A 141 g toy car, accessory included, rolls on two of these, each driven by a small pinion. Distances run outward from the fixed axle's shoulder.
- Axle: plastic stub, 13.0 mm diameter, 3.5 mm long, with a 14.4 mm shoulder.
- Retaining hub: does not turn. Two thrust pads at 3.2 mm, reaching from 13.8 to 17 mm diameter; a 17 mm flange from 3.5 to 5.5 mm.
- Pinion: 12 teeth, module 0.3, 20°, profile shift +1/3, tips 4.4 mm; axis 13.9 mm from the axle, which may grow by 0.2 mm; it fills −0.9 to 2.1 mm.
- Tyre: O-ring 20 × 2.5 mm, middle at 3.8 mm, to stand 26 mm over all.
- Torque: 7 mN·m running, 14 at most. A hand may put 100 N on the tyre.
- It runs dry, among dust, and may reach out to 6.5 mm.
- 40,000 a year.

Dry running on a plastic axle points to acetal. Gear, bearing and rim are one injection moulding, with teeth and bore in the same mould half so that they run true.

The ratio comes from 80 teeth. They are longer than standard, 1.15 modules, and overlap the pinion's by 0.65 mm, so 0.45 mm remains if the axes spread by 0.2. The toothed part is 1.8 mm wide and stays within the pinion's length whichever way the wheel floats.

The bore is 13.2 mm and 3 mm long. Spread evenly over the 2.7 mm behind its lead-in, 100 N presses with 100/(13 × 2.7) = 2.8 MPa; the tyre stands further out, so the outer edge bears more. A recess of 18.4 mm takes the hub's flange, and a narrow raised ring in it meets the thrust pads, leaving 0.2 mm of end play.

The tyre's groove stretches the O-ring by 6% to hold it. Two split slides form the groove. A ring-shaped pocket in the back leaves walls of about 1.2 to 1.9 mm around it, so the teeth do not sink.

CAD program (build123d, mm):

```python
"""Wheel. Gear and tyre seat in one; z = 0 is the inboard face, 0.1 mm outward of the axle's shoulder when the end play is halved."""

import math
from build123d import *

SIDES = (1, -1)
GAP = 0.1  # the thrust ring's radius grows by this toward its foot
LEAD_IN = 0.3
STUB_D = 13
MODULE, WHEEL_TEETH, PRESSURE = 0.3, 80, 20
THINNING = 0.04
WHEEL_ADDENDUM, DEDENDUM = 1.15, 1.5  # modules; long teeth stay in mesh with the axes 0.2 too far apart
WHEEL_CORE = 1.4
WHEEL_W = 6
TEETH_W = 1.8
RIM_D = 23
WHEEL_PLAY = 0.2
RECESS_D, RECESS_DEPTH, THRUST_D, THRUST_H = 18.4, 3, 15.2, 0.4
TYRE_BORE, TYRE_CORD, TYRE_AT = 21.2, 2.4, 3.7  # an O-ring 20 x 2.5, stretched by 6% into its groove


def section(points, plane=Plane.XZ):
    with BuildSketch(plane) as sketch:
        with BuildLine():
            Polyline(*points, close=True)
        make_face()
    return sketch.sketch


def polar(r, degrees):
    return (r * math.cos(math.radians(degrees)), r * math.sin(math.radians(degrees)))


def gear(teeth, shift, addendum, phase):
    """An involute spur gear's outline; the first tooth stands `phase` pitches from +x."""
    pitch, alpha = MODULE * teeth / 2, math.radians(PRESSURE)
    base, root, tip = pitch * math.cos(alpha), pitch + MODULE * (shift - DEDENDUM), pitch + MODULE * (shift + addendum)
    thick = MODULE * (math.pi / 2 + 2 * shift * math.tan(alpha)) - THINNING

    def half(r):
        roll = math.acos(min(base / r, 1))
        return math.degrees(thick / (2 * pitch) + math.tan(alpha) - alpha - math.tan(roll) + roll)

    foot, step = max(base, root), 360 / teeth
    radii = (foot, (foot + tip) / 2, tip)
    with BuildSketch() as outline:
        with BuildLine():
            for k in range(teeth):
                at = (k + phase) * step
                for s in SIDES:
                    ThreePointArc(*[polar(r, at + s * half(r)) for r in radii])
                    if foot > root:
                        Line(polar(root, at + s * half(foot)), polar(foot, at + s * half(foot)))
                Line(polar(tip, at - half(tip)), polar(tip, at + half(tip)))
                Line(polar(root, at + half(foot)), polar(root, at + step - half(foot)))
        make_face()
    return outline.sketch


bore, recess, step = (STUB_D + WHEEL_PLAY) / 2, RECESS_D / 2, WHEEL_W - RECESS_DEPTH
with BuildPart() as wheel:
    Cylinder(RIM_D / 2, WHEEL_W, align=(Align.CENTER, Align.CENTER, Align.MIN))
    fillet(wheel.edges().group_by(Axis.Z)[-1], 0.4)
    with Locations((0, 0, TYRE_AT)):
        Torus((TYRE_BORE + TYRE_CORD) / 2, TYRE_CORD / 2, mode=Mode.SUBTRACT)
    extrude(gear(WHEEL_TEETH, 0, WHEEL_ADDENDUM, 0.5), TEETH_W, dir=(0, 0, 1))
    revolve(section([(0, 0), (bore + LEAD_IN, 0), (bore, LEAD_IN), (bore, step), (THRUST_D / 2, step), (THRUST_D / 2 + GAP, step - THRUST_H),
                     (recess - 0.05, step - THRUST_H), (recess, WHEEL_W), (0, WHEEL_W)]), Axis.Z, mode=Mode.SUBTRACT)
    revolve(section([(bore + 1.3, 0), (bore + 1.4, WHEEL_CORE), (recess + 0.5, WHEEL_CORE), (recess + 0.8, 0)]), Axis.Z, mode=Mode.SUBTRACT)  # cored from behind

result = wheel.part
```
